- Seals a round chamber hub, 140 mm across, to the pump's centre housing; one at each end, 2,000 a year.
- The faces finish 1.25 mm apart under four M10 screws at (±34, ±41).
- Datum: rod axis, with x to the rear and y up at the right end, down at the left.
- Must pass: a 25 mm rod at (0, 0); a 16 mm air port at (50, -12); a 4 mm pin at (-56, 0).
- A 12 mm sensor nose comes through at (0, 53) at one end of the housing and at (0, -53) at the other.
- Holds air to 8.6 bar, sometimes oily or damp. Fitters will not look which face is up.

The risk here is a fitter turning the gasket over and blanking the air port. Screws, rod and pin are already symmetrical about the x axis, so I punch the air port twice, at (50, 12) and (50, -12), and the sensor hole at both (0, 53) and (0, -53). One gasket then fits both ends, either face up. The two air holes leave 8 mm of rubber between them, the narrowest web in the piece.

It is chloroprene sheet, 1.5 mm thick, squeezed to 1.25, or 17%. A flat outline with round holes suits a steel-rule die, which costs little at this volume. The rod hole is 26 mm, the pin hole 5, the screw holes 11 and the sensor holes 12.5, so nothing that moves or locates rubs on the rubber. At least 10 mm remains between any hole and the outer edge.

The model, in CadQuery:

```python
"""Chamber gasket. The work port is punched twice, so that it works either face up."""

import cadquery as cq

SIDES = (1, -1)


def corners(a, b):
    return [(a, b), (-a, b), (-a, -b), (a, -b)]


GASKET_T = 1.5
HUB_R = 70
ROD_D = 25
HUB_SCREWS = corners(34, 41)
WORK_PORT = (50, -12)
WORK_D = 16
SENSOR_Z = 53
SENSOR_NOSE = 12
SENSOR_PLACES = [(0, s * SENSOR_Z) for s in SIDES]
PILOT_Y = -56
PLUNGER_D = 4
HUB_OPENINGS = [(ROD_D + 1, [(0, 0)]), (11, HUB_SCREWS), (WORK_D, [WORK_PORT]), (PLUNGER_D + 1, [(PILOT_Y, 0)])]

profile = cq.Workplane("XY").circle(HUB_R)
for d, places in [*HUB_OPENINGS, (WORK_D, [(WORK_PORT[0], -WORK_PORT[1])]), (SENSOR_NOSE + 0.5, SENSOR_PLACES)]:
    profile = profile.pushPoints(places).circle(d / 2)

result = profile.extrude(GASKET_T)
```
